This gear takes the first reduction in a small servo that children will force by hand, and turns on a fixed 1.5 mm steel pin above a seat that is the datum for all heights. A motor pinion of 10 teeth, module 0.3, profile shift +0.35, stands 8.1 mm to one side from 0 to 1.4 mm, and drives it with 2.4 mN m at stall and up to 24,000 rpm; it drives in turn a wheel of 46 teeth, module 0.3, shift -0.35, which lies 8.4 mm to the other side from 1.5 to 2.9 mm. Another gear on the same pin begins at 3.2 mm, the gearbox is greased, and the yearly need is 480,000.

The centre distances settle the teeth: 44 on the wheel and 10 on the pinion, in one piece. Ten teeth would be undercut, so the pinion is shifted out by 0.35 and the wheel in by as much, which keeps both distances.

At stall the pinion's teeth take 2.4 x 4.4 / 1.5 = 7 N. Over 1.4 mm of width, with a form factor of 0.25, that is about 67 N/mm². A plastic would have nothing left for a forced limb, so the gear is steel, hardened. At 480,000 a year it is metal injection moulded, with wheel and pinion formed together.

The wheel is 1.1 mm thick and ends 0.3 mm under the next wheel. The pinion runs up to 3.1 mm, which leaves 0.1 mm of play at either end of the gear. The bore is 1.54 mm, with a lead-in at the end where the pin enters, and 0.46 mm of steel remains under the pinion's roots.

The model, in CadQuery:

```python
"""First gear. It turns about z, and the seat from which the brief measures heights is at z = 4.1."""

import math
import cadquery as cq

GRID = 6
HALF = GRID / 2
LEAD_IN = 0.3
AXLE_D = 1.5
GEAR_PLAY = 0.04
SPINDLE_BUSH = (2, 5, 2)  # bore, outside and length of a sintered bush for another gear's shaft, ISO 2795; it doesn't shape this gear
SPINDLE_D = SPINDLE_BUSH[0] - GEAR_PLAY
STAGES = [(0.3, 10, 44, 4.2, 5.3), (0.3, 10, 46, 5.6, 7.0), (0.3, 12, 44, 7.3, 9.1), (0.4, 10, 32, 9.4, 12.1)]
TOOTH_SHIFT = 0.35
BACKLASH = 0.05
PRESSURE_ANGLE = 20


def level(z):
    return cq.Workplane("XY", origin=(0, 0, z))


def gear_outline(plane, module, teeth, pinion):
    """Involute teeth. A pinion is shifted out and has a tooth on +x; a wheel is shifted in and has a gap there."""
    shift, alpha = TOOTH_SHIFT if pinion else -TOOTH_SHIFT, math.radians(PRESSURE_ANGLE)
    pitch = module * teeth / 2
    base, root, tip = pitch * math.cos(alpha), pitch + module * (shift - 1.25), pitch + module * (shift + 0.95)
    thick = module * (math.pi / 2 + 2 * shift * math.tan(alpha)) - BACKLASH / 2

    def spot(r, tooth, side):
        roll = math.acos(min(base / r, 1))
        angle = 2 * math.pi * (tooth + 0.5 * (not pinion)) / teeth + side * (thick / 2 / pitch + math.tan(alpha) - alpha - math.tan(roll) + roll)
        return r * math.cos(angle), r * math.sin(angle)

    middle = (max(root, base) + tip) / 2
    outline = plane.moveTo(*spot(root, 0, -1))
    for k in range(teeth):
        if k > 0:
            outline = outline.lineTo(*spot(root, k, -1))
        outline = (
            outline.threePointArc(spot(middle, k, -1), spot(tip, k, -1))
            .lineTo(*spot(tip, k, 1))
            .threePointArc(spot(middle, k, 1), spot(root, k, 1))
        )
    return outline.close()


stage = 0

bore = (SPINDLE_D if stage == 1 else AXLE_D) + GEAR_PLAY
module, _, teeth, low, top = STAGES[stage]
next_module, next_teeth, _, _, next_top = STAGES[stage + 1]

wheel = gear_outline(level(low), module, teeth, False).extrude(top - low)
pinion = gear_outline(level(top), next_module, next_teeth, True).extrude(min(next_top + 0.2 - top, HALF))

# the end at which the shaft enters
end, way = (next_top + 0.2, 1) if stage == 1 else (low, -1)
mouth = cq.Workplane(cq.Plane(origin=(0, 0, end), xDir=(1, 0, 0), normal=(0, 0, way)))

result = (
    wheel.union(pinion)
    .copyWorkplane(mouth)
    .pushPoints([(0, 0)])
    .cskHole(bore, bore + 2 * LEAD_IN, 90)
)
```
